Front, deck, console and top of a bench coil winder's cabinet. Places are x/v: from the middle, and up the deck from its front edge, in mm.

- Outline, depth/height: 0/17, 0/137, 350/195, 403/293, 538/293; welded between side walls 476 apart and onto a back wall.
- Head and core table (about 15 kg) bolt through the deck to an 8 steel plate, which aligns them: M6 at -177/30, 4/30, -177/108, 4/108; M8 at -123.5/237.5, -123.5/333.5, -103.5/269.5, -103.5/305.5.
- Also passing: 6 mm dowels at 2/60, -170/70, -101.5/233.5, -103.5/323.5; M12 glands at -160/230, -158/202, -180/330, -166/292; a block 76 x 30 at -50/81.
- Switch plate 130 x 236 at 144.5/136, six M4 screws 60 to each side, 113 apart; switches fill 92 x 190.
- Touch panel: M4 screws at x 61 and 181, 30 and 95 up the console; plugs within 80 x 35 at 121/54.5.
- Dry workshop; 150 a year.

Front, deck, console and top are one sheet of DC01 steel, 2 mm thick. It is laser-cut flat and folded at three bends, so the only seams are at the side walls and the back, and every opening is cut before bending. At 150 a year this needs no tooling of its own.

The steel plate below aligns head and table, so the deck must not. Its holes for the 6 mm dowels are 7, which leaves 0.5 all round, and the M6 and M8 screws pass through 6.6 and 9. A window of 84 x 38 clears the 76 x 30 block by 4 on every side.

The opening for the switches is 104 x 210. That leaves the switch plate a rim 13 wide to lie on. Two millimetres of sheet would hold fewer than three turns of an M4 thread (2/0.7), so six 5.4 holes take clinch nuts. The touch panel's screws pass through 4.5 holes from inside.

The shell is powder coated once the cabinet is welded.

The part in CadQuery (millimetres):

```python
"""Shell."""

import math
import cadquery as cq

CLEAR = {3: 3.4, 4: 4.5, 5: 5.5, 6: 6.6, 8: 9}  # ISO 273
CLINCH = {4: (5.4, 7.9), 5: (6.4, 8.7)}  # hole, body
WIDTH, DEPTH = 480, 538
SHEET, SHELL_BEND_R = 2, 4
BOTTOM_Z = 17
FRONT_Z = 137
TOP_Z = 293
SLOPE, CONSOLE_SLOPE = 9.4, 61.5
DECK_Y = 350
DECK_Z = FRONT_Z + DECK_Y * math.tan(math.radians(SLOPE))
TOP_Y = DECK_Y + (TOP_Z - DECK_Z) / math.tan(math.radians(CONSOLE_SLOPE))
PROFILE = [(0, BOTTOM_Z), (0, FRONT_Z), (DECK_Y, DECK_Z), (TOP_Y, TOP_Z), (DEPTH, TOP_Z)]
SCREEN = (121, 82)
SCREEN_SCREWS = [(x, y) for x in (-60, 60) for y in (-52, 13)]
SCREEN_CUT, SCREEN_CUT_AT = (80, 35), (0, -27.5)  # way for the touch panel's plugs
PANEL = (144.5, 136)
PANEL_CUT, INDEX_CUT = (104, 210), (84, 38)  # openings in the deck
PANEL_SCREWS = [(x, y) for x in (-60, 60) for y in (-113, 0, 113)]
GLANDS = {"power": (-160, 230), "encoder": (-158, 202), "length": (-180, 330), "count": (-166, 292)}  # behind the head
GLAND_THREAD = 12
HEAD_X, HEAD_T = -77, 12
HEAD_REAR = 350
BLOCK_SIZE = (45, 125, 36)  # foot block behind the head plate
BLOCK_AT = (HEAD_X - HEAD_T - BLOCK_SIZE[0] / 2, HEAD_REAR - BLOCK_SIZE[1] / 2)
BLOCK_BOLTS = [(-12, -50), (-12, 46), (8, -18), (8, 18)]
DOWEL_D = 6
BLOCK_DOWELS = [(10, -54), (8, 36)]
RING_W = 27
RING_X = HEAD_X + RING_W


def polar(centre, radius, degrees):
    return (centre[0] + radius * math.cos(math.radians(degrees)), centre[1] + radius * math.sin(math.radians(degrees)))


BASE_SCREWS = [(x, v) for x in (-127, 54) for v in (30, 108)]
BASE_DOWELS = [(52, 60), (-120, 70)]
BED_DOWEL_PAIRS = [[(RING_X + x, v) for x, v in BASE_DOWELS], [(BLOCK_AT[0] + x, BLOCK_AT[1] + v) for x, v in BLOCK_DOWELS]]
INDEX_V = 81
DECK = cq.Workplane(cq.Plane(cq.Location((0, 0, FRONT_Z), (1, 0, 0), SLOPE)))
SWITCHES = DECK.center(*PANEL)
CONSOLE = cq.Workplane(cq.Plane(cq.Location((0, DECK_Y, DECK_Z), (1, 0, 0), CONSOLE_SLOPE))).center(*SCREEN)
CUT_DEPTH = SHEET + 1


def bearing_to(a, b):
    return math.degrees(math.atan2(b[1] - a[1], b[0] - a[0]))


def bore(body, plane, d, places):
    return body.copyWorkplane(plane).pushPoints(places).circle(d / 2).cutBlind(-CUT_DEPTH)


def window(body, plane, long, wide, r, centre=(0, 0)):
    """An opening with round corners."""
    opening = cq.Sketch().rect(long, wide).vertices().fillet(r)
    return body.copyWorkplane(plane.center(*centre)).placeSketch(opening).cutBlind(-CUT_DEPTH)


def folded(points, width, t, r):
    """A bent sheet, which lies to the right of the line through points."""
    headings = [bearing_to(a, b) for a, b in zip(points, points[1:])]
    other, corners = [], []
    for p, before, after in zip(points, headings[:1] + headings, headings + headings[-1:]):
        bend = (after - before + 180) % 360 - 180
        q = polar(p, t / math.cos(math.radians(bend / 2)), before + bend / 2 - 90)
        other.append(q)
        if abs(bend) > 1:
            inner, outer = (p, q) if bend > 0 else (q, p)
            corners += [(inner, r), (outer, r + t)]
    sheet = cq.Workplane("YZ", origin=(-width / 2, 0, 0)).polyline([*points, *other[::-1]]).close().extrude(width)
    for (y, z), radius in corners:
        sheet = sheet.edges(cq.selectors.NearestToPointSelector((0, y, z))).fillet(radius)
    return sheet


shell = folded(PROFILE, WIDTH - 2 * SHEET, SHEET, SHELL_BEND_R)

# deck
shell = bore(shell, DECK, CLEAR[6], [(RING_X + x, v) for x, v in BASE_SCREWS])
shell = bore(shell, DECK, CLEAR[8], [(BLOCK_AT[0] + x, BLOCK_AT[1] + v) for x, v in BLOCK_BOLTS])
shell = bore(shell, DECK, GLAND_THREAD + 0.5, list(GLANDS.values()))
shell = window(shell, DECK, *INDEX_CUT, 4, (RING_X, INDEX_V))
for dowels in BED_DOWEL_PAIRS:
    shell = bore(shell, DECK, DOWEL_D + 1, dowels)

# switch panel
shell = window(shell, SWITCHES, *PANEL_CUT, 5)
shell = bore(shell, SWITCHES, CLINCH[4][0], PANEL_SCREWS)

# console
shell = bore(shell, CONSOLE, CLEAR[4], SCREEN_SCREWS)
shell = window(shell, CONSOLE, *SCREEN_CUT, 5, SCREEN_CUT_AT)

result = shell
```
